- This part fixes a small servo to the neighbouring robot link.
- Datum: centre of the servo's case, with z along its output axis. The output axis is at x = 10 and the case's back wall at x = −20.
- The case's two mounting faces lie at z = ±20 and are 20 mm wide.
- Upper face: four 2 mm screws on a 14 mm circle centred at x = −10, at 72, 135, −135 and −72 degrees from +x.
- Lower face: four 2 mm screws on a 15.2 mm square, also centred at x = −10.
- The link bolts on behind the case, its face at x = −27. It has M2.5 screws on a 10 mm square round a 6 mm centre hole.
- Peak load: 4.41 N m about the output axis, in either direction, from 44 N on an arm 100 mm long.
- A swinging arm passes outside the case at z = ±25.8. At the ends of its swing its cross-piece comes as near as 0.6 mm to the case's sides. Screw heads are 1.5 mm high.
- Dry indoor use; low mass matters. 10,000 a year.

Two parallel faces and a back plate make a U, which one strip of 2.5 mm 5052-H32 gives in two bends. At this volume it is pierced, blanked and bent in a press, then tumbled and anodised. The inside bends are R2.5, one sheet thickness.

The legs are 40 mm apart inside, to fit the case. With the sheet and screw heads they reach z = ±24, which leaves 1.8 mm under the swinging arm. The bracket is no wider than the case, so the arm's cross-piece clears its edges by 0.6 mm.

The leg ends differ because the screw patterns do. The lower screws lie 7.6 × √2 = 10.7 mm from the pattern's centre, beyond a 10 mm round end, so that end is square with R2 corners. The upper screws lie at 7 mm and allow a round end.

The load is worst with the arm straight out. If the legs share it, each carries 2.6 N m on edge at its 8 mm hole, 120 mm from the force, which gives about 17 MPa. The web, twisted between the legs and the link's screws, is the weaker place and should be tested. It lies 136 mm from the force and takes 6.0 N m, or 3.0 N m in each half. In a strip of 20 × 2 mm that would be about 120 MPa in shear, and 5052-H32 yields in shear at about 111. The sheet is therefore 2.5 mm, which brings the shear down to about 78 MPa.

CAD program (CadQuery, mm):

```python
"""Short bracket. The origin is on the output axis at half the case's height, so x here is the brief's x less 10."""

from math import cos, radians, sin
import cadquery as cq

CASE_L = 40
CASE_W = 20
CASE_H = 40
FRONT = 10                   # the case's front wall, from the output axis
BACK = FRONT - CASE_L
TOP, BOTTOM = CASE_H / 2, -CASE_H / 2
CORNER_IN = 2.4              # the lower face's screws, in from the case's sides
CORNER_Y = CASE_W / 2 - CORNER_IN
CLEAR_2 = 2.2
HORN_PCD = 14
SHEET, BRACKET_W = 2.5, 20   # 5052-H32, which yields at 193 MPa; in a sheet of 2 the twisted web would yield
BEND_R = 2.5                 # inside; one thickness
SHORT_REACH = 37
FLANGE_X = BACK + CASE_W / 2  # the middle of both flanges' patterns
FLANGE_R = 2
ARM_HOLE_D = 8
WEB_HOLE_D = 6
WEB_SCREW_D = 2.8
WEB_GRID = 10
SQUARE_FLANGE_SCREWS = [(x, y) for x in (-CORNER_Y, CORNER_Y) for y in (-CORNER_Y, CORNER_Y)]
ROUND_FLANGE_SCREWS = [  # as in the case's upper face
    (HORN_PCD / 2 * cos(radians(a)), HORN_PCD / 2 * sin(radians(a))) for a in (72, 135, -135, -72)
]


def level(z):
    """A workplane at height z, centred on the flanges' patterns."""
    return cq.Workplane("XY", origin=(FLANGE_X, 0, z))


def bend_block(web_x, end_x, span, radius):
    """A block from web_x to end_x, its two edges across the width rounded at web_x."""
    return (
        cq.Workplane("XY", origin=(web_x, 0, 0))
        .box(end_x - web_x, BRACKET_W, span, centered=(False, True, True))
        .edges("|Y and <X")
        .fillet(radius)
    )


# a U of sheet: the web and both legs
bracket = bend_block(-SHORT_REACH, FLANGE_X, CASE_H + 2 * SHEET, BEND_R + SHEET).cut(
    bend_block(-SHORT_REACH + SHEET, FLANGE_X, CASE_H, BEND_R)
)

round_end = level(TOP).circle(BRACKET_W / 2).extrude(SHEET)  # round end on the upper face
square_end = (                                               # square end on the lower face
    level(BOTTOM - SHEET)
    .rect(BRACKET_W, BRACKET_W)
    .extrude(SHEET)
    .edges("|Z")
    .fillet(FLANGE_R)
)
bracket = bracket.union(round_end).union(square_end)

for z, screws in ((TOP, ROUND_FLANGE_SCREWS), (BOTTOM - SHEET, SQUARE_FLANGE_SCREWS)):
    bracket = bracket.cut(level(z).circle(ARM_HOLE_D / 2).extrude(SHEET))
    bracket = bracket.cut(level(z).pushPoints(screws).circle(CLEAR_2 / 2).extrude(SHEET))

web = cq.Workplane("YZ", origin=(-SHORT_REACH, 0, 0))
bracket = bracket.cut(web.circle(WEB_HOLE_D / 2).extrude(SHEET))
bracket = bracket.cut(web.rarray(WEB_GRID, WEB_GRID, 2, 2).circle(WEB_SCREW_D / 2).extrude(SHEET))

result = bracket
```
